- Holds a nine-pole contact insert upright on a robot tool, so that it enters a socket on the robot.
- Datum: connector axis, top face of an aluminium plate.
- Plate: register Ø23 × 3 deep; a 2.5 mm pin stands 4 up, 14 toward -y. An M20×1.5 gland comes up through it, its thread ending 7 above the datum.
- Socket: Ø29.1 bore, up to 0.25 mm off centre; it takes the top 8 mm. Dust must stay out, yet the halves must join lightly.
- Insert, 14 long: Ø18.22 with a flat 8.36 from the axis, toward -x; its top 3 mm are Ø16.35. Its face must stand 24 up, and contacts rise 3.7 above that. It must come out downward with its wires on.
- Insert retention: M2.5×5 screw from +x, 17.5 up, tip 8.1 from the axis, in a Ø2.6 hole of the insert that ends 7.8 from the axis.
- 17 N downward from the contacts. 300 a year.

A round body with stepped bores is turned from 6061 bar in two chuckings; the keyed seat, the screw's cross hole and the pin's hole are milled. Anodising finishes it.

It stands 29 mm high, so the contact tips lie 1.3 mm below its rim. The nose is Ø28.5, which gives 0.3 mm a side for the 0.25 mm error, and a cone leads it in. A 1.5 mm O-ring in a Ø26.3 groove measures 29.3 mm over all. The centred socket squeezes it only 0.1 mm a side, so the halves join lightly. At the full 0.25 mm error a gap of 0.15 mm opens on one side; whether that keeps out enough dust is to be tested.

The inside lets the insert enter from below. The M20 thread's core is 18.5 mm and passes it. Above is an 18.3 mm seat with one flat, then a step at 21 mm that sets the face's height. The M2.5 screw seats on a shoulder in the wall, and its tip carries the contacts' push.

The gland also clamps the housing to the plate, with 9.5 mm of thread engaged. A 2.5 mm spigot centres it, and a 2.7 mm hole over the pin sets its angle.

The model, in CadQuery:

```python
"""Connector housing."""

import math
import cadquery as cq

EDGE = 0.4  # chamfer of outer edges
LEAD_IN = 0.3  # chamfer of seats and pins
CORE = {2.5: 2.05, 3: 2.5, 5: 4.2, 20: 18.5}  # tap drills
POINT_ANGLE = 140  # of blind holes
HOUSING_D, HOUSING_SHOULDER, HOUSING_H = 33, 21, 29
SOCKET_D, NOSE_PLAY = 29.1, 0.6  # the robot's socket; the play takes up its error of centre, 0.25 a side
NOSE_D = SOCKET_D - NOSE_PLAY
NOSE_TIP_D, NOSE_CONE_H, RECESS_D, RECESS_Z = 25.5, 4, 23, 24
NOSE_GROOVE_D = 26.3
NOSE_GROOVE_W = 2
NOSE_GROOVE_Z = 22
SPIGOT_D = 23
SPIGOT_L = 2.5
SPIGOT_PLAY = 0.04
GLAND_M = 20
GLAND_THREAD_TOP = 9
CLOCK_PIN_AT = (0, -14)
CLOCK_HOLE_H = 6
CLOCK_PIN_SLIP_D = 2.7
INSERT_D = 16.5
INSERT_SEAT_D = 18.3
INSERT_STEP_Z = 21
KEY_FLAT, KEY_R, KEY_Z = 8.4, 4.5, 12  # the flat in its seat, which lets it in one way only
LOCK_Z, LOCK_BORE_D = 17.5, 4.8
LOCK_M = 2.5
LOCK_L = 5
LOCK_TIP_X = 8.1
LOCK_SEAT_X = LOCK_TIP_X + LOCK_L


def turned(points):
    """A half section, (radius, z), revolved about z."""
    return cq.Workplane("XZ").polyline(points).close().revolve(360, (0, 0, 0), (0, 1, 0))


def point_h(d):
    return d / 2 / math.tan(math.radians(POINT_ANGLE / 2))


def blind_hole(d, depth):
    """A drilled hole from z = 0 up, with its point."""
    return turned([(0, 0), (d / 2, 0), (d / 2, depth), (0, depth + point_h(d))])


def housing_spigot():
    """Spigot and barrel, from the lower end up."""
    spigot, barrel = (SPIGOT_D - SPIGOT_PLAY) / 2, HOUSING_D / 2
    return [(spigot - EDGE, -SPIGOT_L), (spigot, EDGE - SPIGOT_L), (spigot, 0), (barrel - EDGE, 0), (barrel, EDGE)]


def housing_nose():
    """Nose and shoulder, from the top down."""
    barrel = HOUSING_D / 2
    return [(NOSE_TIP_D / 2, HOUSING_H), (NOSE_D / 2, HOUSING_H - NOSE_CONE_H), (NOSE_D / 2, HOUSING_SHOULDER), (barrel - 0.8, HOUSING_SHOULDER), (barrel, HOUSING_SHOULDER - 0.8)]


def housing_inside():
    """Recess and the bore for the insert's face, from the top down."""
    recess, bore = RECESS_D / 2, INSERT_D / 2
    return [(recess + LEAD_IN, HOUSING_H), (recess, HOUSING_H - LEAD_IN), (recess, RECESS_Z), (bore + LEAD_IN, RECESS_Z), (bore, RECESS_Z - LEAD_IN), (bore, KEY_Z)]


def key_seat():
    """The insert's seat, round with one flat."""
    height = INSERT_STEP_Z - KEY_Z
    flat_side = cq.Workplane("XY", origin=(-KEY_FLAT, 0, KEY_Z)).box(
        INSERT_SEAT_D, INSERT_SEAT_D, height, centered=(False, True, False)
    )
    return (
        cq.Workplane("XY", origin=(0, 0, KEY_Z))
        .circle(INSERT_SEAT_D / 2)
        .extrude(height)
        .intersect(flat_side)
        .edges("|Z and <X")
        .fillet(KEY_R)
    )


core = CORE[GLAND_M] / 2
thread = [(core, KEY_Z), (core, GLAND_THREAD_TOP), (GLAND_M / 2, GLAND_THREAD_TOP), (GLAND_M / 2, -SPIGOT_L)]
nose_groove = (
    cq.Workplane("XY", origin=(0, 0, NOSE_GROOVE_Z))
    .circle(NOSE_GROOVE_D / 2 + 2)
    .circle(NOSE_GROOVE_D / 2)
    .extrude(NOSE_GROOVE_W)
)

result = (
    turned(housing_spigot() + housing_nose()[::-1] + housing_inside() + thread)
    .cut(nose_groove)
    .cut(key_seat())
    .copyWorkplane(cq.Workplane("YZ", origin=(HOUSING_D / 2, 0, LOCK_Z)))
    .pushPoints([(0, 0)])
    .cboreHole(LOCK_M, LOCK_BORE_D, HOUSING_D / 2 - LOCK_SEAT_X, HOUSING_D / 2)
    .cut(blind_hole(CLOCK_PIN_SLIP_D, CLOCK_HOLE_H).translate((*CLOCK_PIN_AT, 0)))
)
```
